The frame of a fanless servo motor. It carries the stator, joins both end shields and sheds about 190 W to 40 °C air. Datum: front end face, z rearwards, y up.

- Length 212 mm between the shields.
- Front shield: spigot 121.98 mm, 8 long; M6 screws on a 142 mm circle at 60, 120, 240 and 300°, reaching 15 mm in.
- Rear shield: spigot 124.48 mm, 8 long; M6 screws on the same circle at 30, 150, 210 and 330°, also reaching 15 mm in.
- Each shield is clocked by a 4 mm dowel at (20, -64).
- Stator: 124.08 mm across, z 42 to 162, entering from the rear; keyway at the bottom, 4.1 wide, floor at radius 60. Peak torque 45.1 N m.
- Power connector on top: M4 screws on a 39 mm square round z 182, bare-metal contact; leads pass a 14 x 20 grommet at z 189; M4 earth screw at z 173.
- Nameplate rivets, 2 mm, on the -x side at y 6, z 17 and 87.
- Outside: within 140 mm square, clear of 20 mm washers on the diagonals of a 165 mm circle.
- 1,500 a year.

The section can be the same over the whole length, so I extrude it in 6063-T6 and saw it. Cooling grooves and screw channels then come free: 24 grooves, 3 mm wide, and eight 5 mm channels ready for M6 taps. The middle groove of each three is only 2.5 mm deep because a channel lies under it.

A cross, 138 mm over arms 92 wide, leaves the corners open for the bolts. From bolt centre to metal is 12.3 mm.

The bore steps up rearwards, 122, 124 and 124.5 mm, so the stator passes the rear seat and stops on a 1 mm shoulder. Its 0.08 mm interference vanishes when both parts are 59 K warmer. Two holes from below therefore take 4 mm pins that reach the keyway and hold 45.1 / 0.0612 = 737 N.

A 50 mm square pad, milled 0.3 deep and masked from the paint, earths the connector. The plate's rivet holes are blind, 4 mm deep.

CAD program (build123d, mm):

```python
"""Housing. Stations (_X, _XS and the first of PLATE_AT) count back from the motor's flange face, FLANGE_T ahead of z = 0."""

import math
from build123d import *

EDGE = 0.5  # lead-in chamfers
TAP_DRILL = {2.5: 2.05, 3: 2.5, 4: 3.3, 5: 4.2, 6: 5, 8: 6.8, 10: 8.5}
DRILL_POINT = 140
FLANGE_T = 18
CHANNEL_CIRCLE = 142
FRONT_SCREW_ANGLES, REAR_SCREW_ANGLES = (60, 120, 240, 300), (30, 150, 210, 330)
DOWEL_DEPTH = 8
DOWEL_SEAT = 3.98
DOWEL_AT = (20, -64)
HOUSING, HOUSING_L, ARM, WAIST_D = 138, 212, 92, 140
GROOVE_W, GROOVES = 3, ((30, 5), (36, 2.5), (42, 6))  # from the middle of a side, depth
FRONT_SEAT_D, REAR_SEAT_D = 122, 124.5
SHIELD_THREAD = (6, 18)  # thread, tapped depth
PLATE_AT = (70, 6)
RIVET_D, RIVET_L, RIVET_SPAN = 2, 4, 70
STACK_X = 60
STACK_L = 120
STATOR_D = 124
KEY_PIN_XS = (100, 170)
ELBOW_X = 200
ELBOW_HOLES = 39
ELBOW_THREAD = (4, 7.1, 8.2)
BARE_PAD, BARE_PAD_R, BARE_PAD_DEPTH = 50, 5.5, 0.3  # milled and kept free of paint, for the earth lug and the elbow's feet
WINDOW = (14, 20, 4)
WINDOW_X = 207
EARTH_X = 191
EARTH_SCREW = 4


def polar(radius, angle):
    return radius * math.cos(math.radians(angle)), radius * math.sin(math.radians(angle))


def on_circle(diameter, angles):
    return [polar(diameter / 2, angle) for angle in angles]


def square(span):
    return [(u * span / 2, v * span / 2) for u, v in ((1, 1), (-1, 1), (-1, -1), (1, -1))]


def outline(points, plane=Plane.XZ):
    """A closed sketch through the points; a third number rounds that corner."""
    with BuildSketch(plane) as sketch:
        Polygon(*[point[:2] for point in points], align=None)
        for u, v, radius in (point for point in points if len(point) == 3):
            fillet(sketch.vertices().sort_by_distance((u, v, 0))[0], radius)
    return sketch.sketch


def tapped_hole(thread, tapped, drilled):
    """The room of a blind tapped hole, down from z = 0, with the drill's point."""
    core = TAP_DRILL[thread] / 2
    point = core / math.tan(math.radians(DRILL_POINT / 2))
    with BuildPart() as hole:
        revolve(outline([(0, 0), (thread / 2, 0), (thread / 2, -tapped), (core, -tapped), (core, -drilled), (0, -drilled - point)]), Axis.Z)
    return hole.part


HOUSING_BORE = [(FRONT_SEAT_D / 2 + EDGE, 0), (FRONT_SEAT_D / 2, 3 * EDGE), (FRONT_SEAT_D / 2, STACK_X - FLANGE_T), (STATOR_D / 2, STACK_X - FLANGE_T),
                (STATOR_D / 2, STACK_X + STACK_L - FLANGE_T + 2), (REAR_SEAT_D / 2, STACK_X + STACK_L - FLANGE_T + 4),
                (REAR_SEAT_D / 2, HOUSING_L - 3 * EDGE), (REAR_SEAT_D / 2 + EDGE, HOUSING_L)]
RIVET_XS = (PLATE_AT[0] - RIVET_SPAN / 2, PLATE_AT[0] + RIVET_SPAN / 2)


def body_outline():
    """The cross that housing and rear shield share; its corners are open for the mounting bolts."""
    with BuildSketch() as sketch:
        Rectangle(HOUSING, ARM)
        Rectangle(ARM, HOUSING)
        with BuildSketch():
            Circle(WAIST_D / 2)
            Rectangle(HOUSING - 4, HOUSING - 4, mode=Mode.INTERSECT)
        fillet([v for v in sketch.vertices() if math.hypot(v.X, v.Y) < WAIST_D / 2 + 1], 5)
        fillet([v for v in sketch.vertices() if max(abs(v.X), abs(v.Y)) > HOUSING / 2 - 1], 1)
    return sketch.sketch


def housing_profile():
    """The extruded outside, with its cooling grooves and eight screw channels."""
    with BuildSketch() as sketch:
        add(body_outline())
        for across, depth in GROOVES:
            with PolarLocations(HOUSING / 2, 4), Locations((0, across), (0, -across)):
                SlotOverall(2 * depth, GROOVE_W, mode=Mode.SUBTRACT)
        with Locations(*on_circle(CHANNEL_CIRCLE, FRONT_SCREW_ANGLES + REAR_SCREW_ANGLES)):
            Circle(TAP_DRILL[SHIELD_THREAD[0]] / 2, mode=Mode.SUBTRACT)
    return sketch.sketch


top = Plane((0, HOUSING / 2 - BARE_PAD_DEPTH, -FLANGE_T), x_dir=(0, 0, 1), z_dir=(0, 1, 0))  # its x is the station
with BuildPart() as housing:
    extrude(housing_profile(), HOUSING_L)
    revolve(outline([(0, 0), *HOUSING_BORE, (0, HOUSING_L)]), Axis.Z, mode=Mode.SUBTRACT)
    for z, angles in ((0, FRONT_SCREW_ANGLES), (HOUSING_L, REAR_SCREW_ANGLES)):
        with Locations((0, 0, z)):
            with Locations(*on_circle(CHANNEL_CIRCLE, angles)):
                Hole(SHIELD_THREAD[0] / 2, SHIELD_THREAD[1])
            with Locations(DOWEL_AT):
                Hole(DOWEL_SEAT / 2, DOWEL_DEPTH)
    with BuildSketch(top):
        with Locations((ELBOW_X, 0)):
            RectangleRounded(BARE_PAD, BARE_PAD, BARE_PAD_R)
    extrude(amount=BARE_PAD_DEPTH, mode=Mode.SUBTRACT)
    with BuildSketch(top):
        with Locations((WINDOW_X, 0)):
            RectangleRounded(*WINDOW)
        with Locations((EARTH_X, 0)):
            Circle(EARTH_SCREW / 2)
    extrude(amount=-HOUSING / 4, mode=Mode.SUBTRACT)
    with Locations(top), Locations((ELBOW_X, 0)), Locations(*square(ELBOW_HOLES)):
        add(tapped_hole(*ELBOW_THREAD), mode=Mode.SUBTRACT)
    with BuildSketch(Plane.YZ.offset(-HOUSING / 2)):
        with Locations(*[(PLATE_AT[1], x - FLANGE_T) for x in RIVET_XS]):
            Circle(RIVET_D / 2)
    extrude(amount=RIVET_L, mode=Mode.SUBTRACT)
    with BuildSketch(Plane.XZ):
        with Locations(*[(0, x - FLANGE_T) for x in KEY_PIN_XS]):
            Circle(DOWEL_SEAT / 2)
    extrude(amount=HOUSING / 2, mode=Mode.SUBTRACT)

result = housing.part
```
